- Locks a drone's folding arm open, by hand, and releases it by sliding outward along the arm.
- Datum: x along the arm, from the body's face.
- Fixed half: male thread M40 x 1.5 from x 49 to 58, then a 38 mm round land up to its end face at x 79.
- Moving half: 38 mm land from x 79 to 87, with a shoulder there; beyond it a 30 mm carbon tube.
- The two end faces must be drawn together.
- Load: 137 N upward at x 410, which is 45 N m at the faces.
- A hand-closed band, 33 mm bore and 12 mm wide, is available to stop it from turning.
- Rain and grit; opened and shut at every outing. 600 a year.

It works as a union nut. The thread pulls a 4 mm lip against the moving half's shoulder and closes the two faces. Nine millimetres of thread make six turns, after which it slides away.

A bore of 38.08 mm fits both lands from x 70 to 87 and keeps them in line. Between thread and fit it is relieved to 41 mm, which leaves 1.5 mm of wall under the 44 mm outside. Even if that section took all the bending, 48 N m there would give only 23 MPa.

Behind the lip a thin skirt reaches along the tube, slit into eight fingers. The band closes them on the carbon, so vibration can't unscrew the collar. A waist leaves only the outer 5 mm at full diameter, so the band presses on the fingers' tips, where they bend most easily.

Nearly all of it is round, so it is turned from 7075, then slit on the mill. Hard anodising and a PTFE film keep the often-used thread from galling.

The part in build123d (millimetres):

```python
"""Lock collar. Rides on the tube, and screws on to the fixed half. Hard anodising and a PTFE film keep its thread from galling."""

from build123d import *

COLLAR_X, COLLAR_L, COLLAR_D, STEP_D, STEP_L = 49, 42, 44, 38, 2
LOCK_D = 40
LOCK_L = 9
LAND_D, LAND_PLAY, LAND_X, COLLAR_ROOM, COLLAR_LIP = 38, 0.08, 70, 41, 4  # the lands that the collar fits on both halves
SKIRT_D, SKIRT_WAIST, SKIRT_PAD, FINGERS, FINGER_GAP = 33, 32.2, 5, 8, 3.2  # the collar's slit skirt, under the clamp
TUBE_D = 30
TUBE_X = COLLAR_X + COLLAR_L - COLLAR_LIP
TUBE_SEAT = TUBE_D + 0.2
CLAMP_W = 12
CUT = Mode.SUBTRACT


def half_section(outside, inside=None, along=Axis.Z):
    """What is revolved for a turned piece, from lists of (diameter, place along the axis)."""
    inside = inside or [(0, outside[0][1]), (0, outside[-1][1])]
    points = [(d / 2, 0, s) if along == Axis.Z else (s, 0, d / 2) for d, s in outside + inside[::-1]]
    return Face(Wire.make_polygon(points))


THREAD_END = COLLAR_X + LOCK_L
COLLAR_END = COLLAR_X + COLLAR_L
SKIRT_X = COLLAR_END + STEP_L
SKIRT_END = SKIRT_X + CLAMP_W
COLLAR = [(COLLAR_D - 2, COLLAR_X), (COLLAR_D, COLLAR_X + 1), (COLLAR_D, COLLAR_END - 1), (COLLAR_D - 2, COLLAR_END), (STEP_D, COLLAR_END), (STEP_D, SKIRT_X),
          (SKIRT_D, SKIRT_X), (SKIRT_D, SKIRT_END - 0.3), (SKIRT_D - 0.6, SKIRT_END)]
COLLAR_BORE = [(LOCK_D, COLLAR_X), (LOCK_D, THREAD_END), (LAND_D + LAND_PLAY, THREAD_END), (LAND_D + LAND_PLAY, TUBE_X), (TUBE_SEAT, TUBE_X), (TUBE_SEAT, SKIRT_END)]
COLLAR_RECESS = [(COLLAR_ROOM, THREAD_END), (COLLAR_ROOM, LAND_X)]

with BuildPart() as collar:
    revolve(half_section(COLLAR, COLLAR_BORE, Axis.X), Axis.X)
    revolve(half_section(COLLAR_RECESS, along=Axis.X), Axis.X, mode=CUT)
    with BuildSketch(Plane.YZ.offset(SKIRT_X)):  # the waist, so that the clamp presses on the fingers' tips
        Circle(SKIRT_D / 2)
        Circle(SKIRT_WAIST / 2, mode=CUT)
    extrude(amount=CLAMP_W - SKIRT_PAD, mode=CUT)
    with BuildSketch(Plane.YZ.offset(SKIRT_X)):
        with PolarLocations(SKIRT_D / 2, FINGERS, start_angle=180 / FINGERS):
            Rectangle(8, FINGER_GAP)
    extrude(amount=CLAMP_W, mode=CUT)

result = collar.part
```
